A slew drive needs a ring seal between its turning cover and the fixed rim of its housing. Zero is the rim's flat top, a painted iron land from radius 324 to 332.

The cover's edge is at radius 309. It has a groove 4 wide at the mouth, from height -1 to 3, and 4 deep, whose walls flare by 0.6 each side. The frame's flange starts at height 7.5, and nothing may touch it. The cover turns at less than 1 rpm. In a storm the rim can drop by up to 0.7 mm on one side, and the seal must stay in contact.

It has to stop dust and water jets to IP65 from -25 to 50 C, resist grease, and let old grease out when the unit is refilled. The fitters push it in by hand. We need 1,200 a year.

Grease and the temperature range point to NBR, and pressing the ring endless avoids a joint that could leak.

The foot is a dovetail 3 deep. It is moulded 0.4 oversize on each side, so the groove squeezes it by about 15% and its flare keeps it from pulling out. Chamfered corners help it snap in by hand.

The lip is about 3 mm thick and reaches out and down to radius 329.5, on the rim's land. Its free height is 1 mm below the land, so it always bends by that much, and 0.3 remains when the rim drops 0.7. Because it points outward, a jet presses it onto the rim, while grease from inside can lift it and escape. The top stays 1 mm below the frame's flange. The lip ends in a flat 1.5 wide, which the mould can fill and part cleanly.

CAD program (build123d, mm):

```python
"""Outer seal, about the drive's axis. Heights count from the housing's mounting face, 129 below the rim's flat top."""

import math
from build123d import *

THICKNESS = 136.5
EDGE = 1
RIM_Z = 129
PLATE_R = 309
GROOVE_Z = 128
GROOVE_W = 4
FOOT = 3
DOVETAIL = 0.2  # slope of the grooves' walls, which lock the seals' feet in
LIP_R = 329.5
FOOT_PRESS, LIP_PRESS = 0.4, 1  # drawn into what they press: the feet are squeezed 15% in their grooves, the lips bend


def seal_section(r, z, top, lip_r, land):
    """Underside, then top of a ring seal: a dovetailed foot in the groove at r and z, and a lip on the face at the height land."""
    way, reach, flare = math.copysign(1, lip_r - r), abs(lip_r - r), DOVETAIL * (FOOT - EDGE)
    tip, low, high = land - LIP_PRESS, z - FOOT_PRESS, z + GROOVE_W + FOOT_PRESS
    under = [(-FOOT, low - flare + EDGE), (EDGE - FOOT, low - flare), (0, low), (2, low), (3.5, top - 3), (reach - 1.5, tip), (reach, tip)]
    over = [(reach - 0.5, land + 2), (5, top), (0, top), (0, high), (EDGE - FOOT, high + flare), (-FOOT, high + flare - EDGE)]
    return [[(r + way * out, up) for out, up in side] for side in (under, over)]


def outer_seal_section():
    """From the top plate to the housing's rim."""
    return seal_section(PLATE_R, GROOVE_Z, THICKNESS - EDGE, LIP_R, RIM_Z)


points = sum(outer_seal_section(), [])

with BuildPart() as part:
    with BuildSketch(Plane.XZ):
        Polygon(*points, align=None)
    revolve(axis=Axis.Z)

result = part.part
```
